- Lengthwise member low in a drone's rear body, one each side, 54 to 60 mm from the centreline. It joins wing, main wheels and engine bulkhead.
- Stations are mm aft of the nose tip, heights from the thrust line.
- Ends: a 6 mm frame at 1,246 and a 9 mm bulkhead at 1,800, each with a slot 30 mm high centred at -75. A 6 mm frame crosses at 1,480, slotted from its top down to -77.
- Wing-tube sleeve, 37 mm outside, at 1,280 / -78. Wing pin, 10 mm, at 1,460 / -81.8.
- Wheel mount against the inner face: M5 threads at 1,304, 1,346 and 1,388, height -101.
- A deck rests on top at -44. The belly's inside lies at about -110 in front and -96 at the bulkhead.
- Wing load 700 N at the sleeve, at 6 g.
- 300 a year.

This is a flat piece whose value lies in where its holes are, so it is laser-cut from 6 mm birch plywood. One cut sets wing, wheels and engine bulkhead in line, and the same piece serves both sides.

The sleeve bears on 37 x 6 mm, so 700 N makes 3.2 MPa, which plywood carries easily. Its hole is 37.2 mm, leaving room for glue, and the pin's is 10.2 mm, so that the pin slides in. Three 5.5 mm holes pass the wheel mount's screws.

A 30 mm tab at each end fills the slot in frame and bulkhead, which makes the piece 563 mm long. At 1,480 a 6.2 mm slot, open from below up to -77, forms a half lap with the crossing frame, so neither is cut through. The lower edge follows the belly, which uses all the depth there is. Behind that frame the load is lighter, and three 64 x 30 mm windows save weight.

The model, in OpenSCAD:

```openscad
// Keel, laid on its side: x is the station, y the height, and z runs through the thickness.

$fn = 96;

BOND = 0.1;
SLOT_PLAY = 0.2;
CLEAR_M5 = 5.5;  // clearance hole
PLY = 6;
PLY_THICK = 9;
// station, half width, top, depth, exponent above, exponent below
HULL = [
    [8, 12, 12, 12, 2, 2], [20, 20, 19, 19, 2, 2], [50, 37, 34, 32, 2, 2.1], [100, 58, 53, 49, 2, 2.2],
    [170, 80, 72, 67, 2.1, 2.3], [270, 99, 87, 81, 2.2, 2.4], [370, 105, 92, 85, 2.3, 2.4], [460, 105, 92, 85, 2.3, 2.4],
    [700, 105, 92, 87, 2.3, 2.6], [860, 105, 92, 97, 2.3, 3.2], [990, 105, 92, 111, 2.3, 3.7], [1160, 105, 92, 117, 2.3, 3.8],
    [1320, 105, 92, 117, 2.3, 3.8], [1735, 105, 92, 107, 2.3, 3.8], [1790, 102, 89, 104, 2.3, 3.7], [1835, 94, 80, 101, 2.3, 3.5]
];
SHELL = 2;
BELLY_DRAFT = 2.6;
FRAME_X = [400, 836, 1246, 1480];
FIREWALL_X = 1800;
KEEL_Y = 54;
KEEL_TOP = -44;
KEEL_TAB = 30;
KEEL_TAB_Z = -75;
KEEL_LAP_Z = -77;
KEEL_WINDOWS = [1560, 1650, 1740];
KEEL_WINDOW = [64, 30];
WING_Z = -78;
INCIDENCE = 1.2;
ROOT_Y = 105;
JOINER_X = 1280;
SLEEVE_D = 37;
PIN_X = JOINER_X + 180;
PIN_D = 10;
GEAR_X = 1346;
GEAR_PLATE = [100, 2 * KEEL_Y, 10];
GEAR_PLATE_TOP = -96;
GEAR_SIDE_SCREWS = [-42, 0, 42];  // through each keel

PIN_Z = WING_Z - (PIN_X - JOINER_X) * sin(INCIDENCE);
GEAR_SIDE_Z = GEAR_PLATE_TOP - GEAR_PLATE[2] / 2;

first = FRAME_X[2] + PLY;
last = FIREWALL_X;
SPANS = 12;      // of the belly curve
SPAN_STEPS = 8;  // facets in each span


function steps(a, b, count) = [for (k = [0 : count]) a + (b - a) * k / count];

// Cubic from p to q, with slopes dp and dq, for t from 0 to 1.
function hermite(t, p, dp, q, dq) =
    (1 + 2 * t) * (1 - t) ^ 2 * p + t * (1 - t) ^ 2 * dp
    + t * t * (3 - 2 * t) * q + t * t * (t - 1) * dq;

function rate(rows, i, j) = (rows[i + 1][j] - rows[i][j]) / (rows[i + 1][0] - rows[i][0]);

function slope(rows, i, j) =
    i == 0 || i == len(rows) - 1
        ? rate(rows, min(i, len(rows) - 2), j)
        : let (p = rate(rows, i - 1, j), q = rate(rows, i, j))
          p * q > 0 ? 2 * p * q / (p + q) : 0;

// The row at x, on curves through the given rows that never overshoot them.
function eased(rows, x) =
    let (
        k = max(0, min(len([for (row = rows) if (row[0] <= x) row]) - 1, len(rows) - 2)),
        h = rows[k + 1][0] - rows[k][0],
        t = (x - rows[k][0]) / h
    )
    [for (j = [1 : len(rows[0]) - 1])
        hermite(t, rows[k][j], h * slope(rows, k, j), rows[k + 1][j], h * slope(rows, k + 1, j))];

// turn: 0 the starboard seam, 0.5 the crown, 1 the port seam, 1.5 the belly's centreline.
function hull_surface(turn, x) =
    let (
        row = eased(HULL, x),
        c = cos(turn * 180),
        s = sin(turn * 180),
        n = s >= 0 ? row[3] : row[4],
        high = s >= 0 ? row[1] : row[2],
        r = (abs(c) ^ n + abs(s) ^ n) ^ (-1 / n),
        z = high * r * s
    )
    [x, (row[0] + min(z, 0) * tan(BELLY_DRAFT)) * r * c, z];

function hull_normal(turn, x) =
    let (n = cross(hull_surface(turn + 1e-4, x) - hull_surface(turn - 1e-4, x),
                   hull_surface(turn, x + 0.05) - hull_surface(turn, x - 0.05)))
    n / norm(n);

// The point that lies depth under the hull's surface, in the same section across x.
function inset(turn, x, depth) =
    let (out = hull_normal(turn, x), flat = [0, out[1], out[2]])
    hull_surface(turn, x) - flat * (depth / (flat * flat));

// Height of the lower shell's inner face, with its bond line.
function belly_inside(x, y, low = 1.5, high = 2, count = 30) =
    let (depth = SHELL + 2 * BOND)
    count == 0
        ? inset(low, x, depth)[2]
        : let (middle = (low + high) / 2)
          inset(middle, x, depth)[1] > y
              ? belly_inside(x, y, low, middle, count - 1)
              : belly_inside(x, y, middle, high, count - 1);

// Slopes of the smooth curve through evenly spaced heights v, with the end slopes held.
function smooth_slopes(v, m, count = 40) =
    count == 0
        ? m
        : smooth_slopes(v, [for (i = [0 : len(v) - 1])
              i == 0 || i == len(v) - 1
                  ? m[i]
                  : (3 * (v[i + 1] - v[i - 1]) - m[i - 1] - m[i + 1]) / 4], count - 1);

// End slope of the cubic through the first four heights.
function end_slope(a, b, c, d) = (-11 * a + 18 * b - 9 * c + 2 * d) / 6;

function curve(xs, v) =
    let (
        n = len(v) - 1,
        m = smooth_slopes(v, [for (i = [0 : n])
            i == 0 ? end_slope(v[0], v[1], v[2], v[3])
            : i == n ? -end_slope(v[n], v[n - 1], v[n - 2], v[n - 3])
            : (v[i + 1] - v[i - 1]) / 2])
    )
    [
        for (i = [0 : n - 1], k = [0 : SPAN_STEPS - 1])
            let (t = k / SPAN_STEPS)
            [xs[i] + (xs[i + 1] - xs[i]) * t, hermite(t, v[i], m[i], v[i + 1], m[i + 1])],
        [xs[n], v[n]]
    ];


module cut_holes(places, d) {
    for (p = places)
        translate(p) circle(d = d);
}

module slot(size) {
    hull()
        for (side = [-1, 1])
            translate([side * (size[0] - size[1]) / 2, 0]) circle(d = size[1]);
}

module outline() {
    stations = steps(first, last, SPANS);
    heights = [for (x = stations) belly_inside(x, KEEL_Y + PLY)];
    polygon(concat(curve(stations, heights), [[last, KEEL_TOP], [first, KEEL_TOP]]));

    translate([(FRAME_X[2] + last + PLY_THICK) / 2, KEEL_TAB_Z])
        square([last + PLY_THICK - FRAME_X[2], KEEL_TAB], center = true);
}

module keel() {
    linear_extrude(height = PLY)
        difference() {
            outline();
            translate([FRAME_X[3] + PLY / 2 - (PLY + SLOT_PLAY) / 2, KEEL_LAP_Z - ROOT_Y])
                square([PLY + SLOT_PLAY, ROOT_Y]);
            for (x = KEEL_WINDOWS)
                translate([x, KEEL_TAB_Z]) slot(KEEL_WINDOW);
            cut_holes([[JOINER_X, WING_Z]], SLEEVE_D + SLOT_PLAY);
            cut_holes([[PIN_X, PIN_Z]], PIN_D + SLOT_PLAY);
            cut_holes([for (x = GEAR_SIDE_SCREWS) [GEAR_X + x, GEAR_SIDE_Z]], CLEAR_M5);
        }
}

keel();
```
